Each rotor of a spraying drone has a bought carbon propeller with a foam core, screwed to the face of its motor. This piece lies between the screw heads and the propeller's hub, and spreads their pressure.

- Hub: 30 mm across, 4.5 mm thick, bored 10.05 mm.
- Motor face: four M3 threads, 7 mm deep, on a 20 mm circle.
- A 10 mm pilot on the motor stands 4 mm up into the hub.
- Screws: M3 x 12 button heads, 5.7 mm across.
- Thrust up to 80 N, which on half of the rotors pulls the hub off the motor; torque up to 2.6 N m; 6,500 rpm.
- Wet with spray; 960 a year.

Four bare screw heads would press on only about 66 mm² of a foam-cored hub. A disc of 28 mm rests on about 500 mm², so the screws can be drawn up hard enough for friction to carry the torque: 2.6 N m at 10 mm radius is 260 N.

The disc is laser-cut from 2 mm 7075-T6 sheet, deburred, then anodised all over, at least 15 µm thick, and sealed. Left bare, it would not stand the spray: wet aluminium corrodes where it touches the hub's carbon, and the screws would lose their grip. The film adds only about 0.01 mm to each face, so the holes and the screws stay as they are. It needs no hole in the middle, because the motor's pilot ends 0.5 mm below the hub's top.

At 28 mm it stays inside the 30 mm hub and still lies under the whole of each screw head, which reaches 12.85 mm from the axis. The four 3.4 mm holes leave 2.3 mm to the edge. With 2 mm of plate and 4.5 mm of hub, an M3 x 12 screw has 5.5 mm in the thread and does not touch bottom.

The model, in CadQuery:

```python
"""Propeller plate; anodised all over after deburring, at least 0.015 mm thick, and sealed, because it lies wet against carbon."""

import cadquery as cq

CLEAR = {3: 3.4, 4: 4.5, 5: 5.5}  # clearance holes by thread
PLATE_T = 2
PROP_PCD = 20
PROP_PLATE_D = 28


plate = (
    cq.Workplane("XY")
    .circle(PROP_PLATE_D / 2)
    .extrude(PLATE_T)
    .faces(">Z")
    .workplane(origin=(0, 0, PLATE_T))
    .polarArray(PROP_PCD / 2, 45, 360, 4)
    .hole(CLEAR[3])
)

result = plate
```
